- Holds a small stepper motor under a deck and lets it shift sideways to tension a belt. 800 a year.
- Datum: x = 0 at the station's middle, along the shaft; y = 0 on the shaft; heights from the deck's underside.
- Motor: NEMA 11, 28 mm square, with its shaft 22.5 mm down. Its face is at x = -34 and its body runs 28 mm toward +x. Pilot 22 mm; four M2.5 threads on a 23 mm square.
- Deck: two slots for M4 screws from above, at x = ±16, y = -5, with 2 mm of adjustment along y. The motor blocks access to one of them from below.
- A swinging lever comes down through the deck within x = ±5. Just under the deck it keeps within y = 5 to 12.
- The belt runs at x = -51 and pulls along y, with about 8 N from the motor's peak torque of 0.05 N m.
- Dry indoor air.

An angle does this: a foot under the deck and a leg for the motor's face. I laser-cut it from 2 mm DC01, bend it once and zinc it. The belt pulls parallel to the leg, and that way a 30 mm wide sheet is stiff. As it runs 16 mm in front of the leg's middle, it also twists the leg with 0.13 N m, but that makes only about 3 MPa.

The leg's face lies at x = -34. It has a 22.2 mm hole for the pilot and four of 2.9 mm for the screws. It ends 1 mm below the motor.

The foot runs back past the motor to x = 23, so that its two fixings stand either side of the middle. The motor leaves no room for a spanner under one of them, so both 5.4 mm holes take M4 clinch nuts. The screws are then loosened and tightened from above while the bracket slides.

Beyond x = -9 the foot's outer part is cut away from y = 3, which leaves the lever free to swing. With the bracket slid 1 mm outward, there is still 1 mm between them.

The model, in CadQuery:

```python
"""Cam bracket. Here the shaft is at y = 64, and heights are from the deck's top, 8 mm above its underside."""

import cadquery as cq

sides = (-1, 1)
CLEAR = {2.5: 2.9, 3: 3.4, 4: 4.5, 5: 5.5}
clinch_nut = {3: (4.2, 6.3, 1.5), 4: (5.4, 7.9, 2)}  # shank, body, height
nema11 = dict(size=28, length=28, holes=23, pilot=22, boss=2, shaft=5, m=2.5, deep=4)
pilot_play = 0.2
deck_t = 8
cam_y = 64
cam_h = -30.5
cam_motor_x = -34
cam_bracket_t, cam_bracket_end, cam_bracket_cut = 2, 23, (-9, 67)
cam_screw_x = 16
cam_screw_y = 59

t, half = cam_bracket_t, nema11["size"] / 2 + 1
outer_x = cam_motor_x - t
bottom = cam_h - half

# The sheet, bent at an inside radius of t
bracket = (
    cq.Workplane("XZ", origin=(0, cam_y + half, 0))
    .moveTo(cam_bracket_end, -deck_t)
    .lineTo(outer_x + 2 * t, -deck_t)
    .tangentArcPoint((outer_x, -deck_t - 2 * t), relative=False)
    .lineTo(outer_x, bottom)
    .lineTo(cam_motor_x, bottom)
    .lineTo(cam_motor_x, -deck_t - 2 * t)
    .tangentArcPoint((cam_motor_x + t, -deck_t - t), relative=False)
    .lineTo(cam_bracket_end, -deck_t - t)
    .close()
    .extrude(2 * half)
)

# The cut-out in the top's corner
cutout = (
    cq.Workplane("XY", origin=(*cam_bracket_cut, -deck_t - t))
    .box(2 * cam_bracket_end - cam_bracket_cut[0], 2 * cam_y - cam_bracket_cut[1], t, centered=False)
    .edges("|Z")
    .fillet(2)
)
bracket = bracket.cut(cutout)

# The pilot and screw holes for a stepper
bracket = (
    bracket.copyWorkplane(cq.Workplane("YZ", origin=(cam_motor_x, cam_y, cam_h)))
    .pushPoints([(0, 0)])
    .hole(nema11["pilot"] + pilot_play, t)
    .rarray(nema11["holes"], nema11["holes"], 2, 2)
    .hole(CLEAR[nema11["m"]], t)
)

# The clinch nuts' holes
bracket = (
    bracket.copyWorkplane(cq.Workplane("XY", origin=(0, cam_screw_y, -deck_t)))
    .pushPoints([(s * cam_screw_x, 0) for s in sides])
    .hole(clinch_nut[4][0], t)
)

result = bracket
```
